- Crosses a deep drawer and splits its three columns into front and rear places. Users move it by hand, without tools.
- Datum: top of the drawer's floor, at mid-width.
- Side walls: inner faces 300.2 mm out, 1.2 mm thick, 217 mm high. They have slots 1.4 mm wide, open at the top, whose bottoms are 211.3 mm up.
- Two fixed partitions run from front to back, their walls from 103 to 103.8 mm out and 215 mm high. Their feet, 0.8 mm thick, reach outwards to 115 mm. Their top edges are turned over outwards, to 106.5 mm. Slots 1.4 mm wide start 129 mm up and are open at the top.
- The stock's weight rests on the floor. Pieces slide against this part when the drawer stops from 0.5 m/s.
- 200 a year, in dry rooms.

It must drop through 1.4 mm slots, so I cut it from 0.61 mm sheet. Galvanised steel needs no paint, which would fill the slots and rub off there.

It stands on the floor. A small ear at each upper corner enters the side wall's slot, with 0.5 mm left under it, and keeps the divider from sliding along the drawer. Two slots from below, 2.4 mm wide and 130 mm high, straddle the partitions; they end 1 mm above the partitions' own slots, so the divider seats on the floor first. Shallow notches beside them clear the partitions' feet.

The top edge is turned over by 5 mm for stiffness and for the hand. This hem is in three lengths, because a folded edge would not pass through the partitions' slots. The lower corners are cut off by 2 mm to clear the drawer's bends. Left as cut, all edges would be sharp to a hand that lifts the divider out, even the hem's free edge, which the fingers pull on from below. So the flat blank is brushed on both sides before folding, which breaks every edge by about 0.1 mm; the model leaves out so small a break. Brushing bares a little more steel beside the cuts, which the zinc next to it protects in dry rooms. How much sliding stock dents it is to be tested.

The model, in CadQuery:

```python
"""Divider 200. Origin: middle of its lower edge. It lies flat, with its height as y."""

import math
import cadquery as cq

LIGHT = 1.21
SKIN = 1.52
HEM, HEM_ANGLE = 5, 175  # on thin rims that a hand meets
OPENING = 321  # half the width between the posts
ZONE = 900
STEPS = 16
PITCH = ZONE / STEPS
FRONT_GAP = (2, 1)
TRAY_DROP = 3
TRAY_Z = FRONT_GAP[0] + SKIN
PARTITION_T, PARTITION_X, PARTITION_FOOT, DIVIDER_T = 0.76, 103, 12, 0.61
SLOT_W = 1.4
EAR = 6
SLIDE_DEEP = 19.6
TRAY_HALF = OPENING - SLIDE_DEEP


def hem(start, end, top, t):
    """Turns over a sheet's upper edge, which lies at y = top."""

    def at(radius, angle, leg=0):
        a = math.radians(angle)
        return (radius * math.sin(a) + leg * math.cos(a), 2 * t - radius * math.cos(a) + leg * math.sin(a))

    return (
        cq.Workplane("YZ", origin=(start, top, 0))
        .moveTo(0, 0)
        .threePointArc(at(2 * t, HEM_ANGLE / 2), at(2 * t, HEM_ANGLE))
        .lineTo(*at(2 * t, HEM_ANGLE, HEM))
        .lineTo(*at(t, HEM_ANGLE, HEM))
        .lineTo(*at(t, HEM_ANGLE))
        .threePointArc(at(t, HEM_ANGLE / 2), (0, t))
        .close()
        .extrude(end - start)
    )


def both_sides(half):
    """A symmetric outline from its right half, counter-clockwise."""
    return [*half, *[(-x, y) for x, y in reversed(half)]]


def inside_height(steps):
    """From the tray's floor to the top of partitions and dividers."""
    return steps * PITCH - TRAY_DROP - TRAY_Z - LIGHT - 2


steps = 4

high, half = inside_height(steps), TRAY_HALF - LIGHT - 0.8
ear, top = high + 2 - EAR + 0.5, high - 2 * DIVIDER_T
x = PARTITION_X + PARTITION_T / 2
foot_x = x + PARTITION_FOOT / 2

divider = (
    cq.Workplane("XY")
    .polyline(both_sides([(half - 2, 0), (half, 2), (half, ear), (TRAY_HALF + 0.5, ear), (TRAY_HALF + 0.5, top)]))
    .close()
    .extrude(DIVIDER_T)  # all edges are deburred on both sides before folding, by about 0.1; not drawn
)
# slots over the partitions, with room for their feet
slots = cq.Workplane("XY").pushPoints([(-x, 0), (x, 0)]).rect(SLOT_W + 1, high * 1.2 + 2).extrude(DIVIDER_T)
feet = cq.Workplane("XY").pushPoints([(-foot_x, 0), (foot_x, 0)]).rect(PARTITION_FOOT + SLOT_W + 1, 4).extrude(DIVIDER_T)
divider = divider.cut(slots).cut(feet)

for start, end in ((1 - half, -PARTITION_X - 6), (2 - PARTITION_X, PARTITION_X - 2), (PARTITION_X + 6, half - 1)):
    divider = divider.union(hem(start, end, top, DIVIDER_T))

result = divider
```
